Design the floor that carries the customer's payload: up to 15 kg in a box of up to 250 × 130 mm, held by straps, in flight at up to 4 g.

Take the front face of the rear frame as x = 0 and the centreline as y = 0. The next frame stands at x = 293, and the fuselage walls leave 109 mm on each side. Two bearers, 4 mm thick at y ±56, run from x = 10 to the front frame. Each has two tenons, 30 long and 3 high, centred at x = 81 and 222. Floor and bearers go in together.

Thirty a year. The bay sees dew and dust, and every gram counts.

At 4 g the load is 15 × 9.81 × 4 = 589 N. The bearers carry it along the bay, so the floor only has to span 112 mm between them. A 3 mm birch plywood sheet does that, laser-cut to 283 × 190 mm and varnished. Its face grain must run across the bay, from bearer to bearer: the other way, three-ply is several times weaker and would break. It is wider and longer than the largest box.

Three 60 mm holes on the centreline save mass. Through them the section is weakest. If the load spreads evenly over a 130 mm box, each half acts 23.5 mm inside its bearer: 294 N × 23.5 mm / 154 mm³ = 45 MPa, still to be tested. A narrower or shorter load needs a board under it.

Four strap slots, 30 × 6 mm, lie 75 mm from the centreline. That is outside the box and the bearers, so a strap goes round both. Four mortises take the bearers' tenons with 0.15 mm of play, and the tenons end flush with the top, where the box slides.

CAD program (build123d, mm):

```python
"""Payload floor. It lies on two bearers; its slots take the payload's straps.

x = 0 is the floor's rear edge, 10 mm ahead of the rear frame's front face; z = 0 is its underside.
"""

from build123d import *

BOND = 0.1  # gap between the floor and the next frame
SLOT_PLAY = 0.15
THIN_PLY = 3
PLY = 4
FRAME_T = THIN_PLY
TRAY_T = THIN_PLY
FRONT_GEAR_FRAME = 1056
FRONT_WING_FRAME = 1352
TENON_W = 30
FLOOR_W = 190
FLOOR_GAP = 10
BEARER_Y = 56
SIDES = (1, -1)  # left, right


def four(dx, dy, x=0, y=0):
    return [(x + i * dx, y + j * dy) for i in SIDES for j in SIDES]


def window(x0, x1, y0, y1, r=0):
    with BuildSketch() as sketch:
        with Locations(((x0 + x1) / 2, (y0 + y1) / 2)):
            RectangleRounded(abs(x1 - x0), abs(y1 - y0), r) if r else Rectangle(abs(x1 - x0), abs(y1 - y0))
    return sketch.sketch


def cut_plate(outline, t, windows=(), holes=()):
    """A flat piece; holes are (x, y, diameter)."""
    with BuildPart() as plate:
        with BuildSketch():
            add(outline)
            for opening in windows:
                add(opening, mode=Mode.SUBTRACT)
            for x, y, d in holes:
                with Locations((x, y)):
                    Circle(d / 2, mode=Mode.SUBTRACT)
        extrude(amount=t, dir=(0, 0, 1))
    return plate.part


FLOOR_X = FRONT_GEAR_FRAME + FRAME_T + FLOOR_GAP
FLOOR_L = FRONT_WING_FRAME - BOND - FLOOR_X
BEARER_TENON_XS = (FLOOR_L / 4, 3 * FLOOR_L / 4)

slots = [window(x - 15, x + 15, y - 3, y + 3, 2.5) for x, y in four(FLOOR_L / 4, FLOOR_W / 2 - 20, FLOOR_L / 2)]
tenons = [window(x - (TENON_W + SLOT_PLAY) / 2, x + (TENON_W + SLOT_PLAY) / 2, y - (PLY + SLOT_PLAY) / 2, y + (PLY + SLOT_PLAY) / 2) for x in BEARER_TENON_XS for y in (-BEARER_Y, BEARER_Y)]

result = cut_plate(window(0, FLOOR_L, -FLOOR_W / 2, FLOOR_W / 2, 6), TRAY_T, slots + tenons, [(FLOOR_L * k / 6, 0, 60) for k in (1, 3, 5)])
```
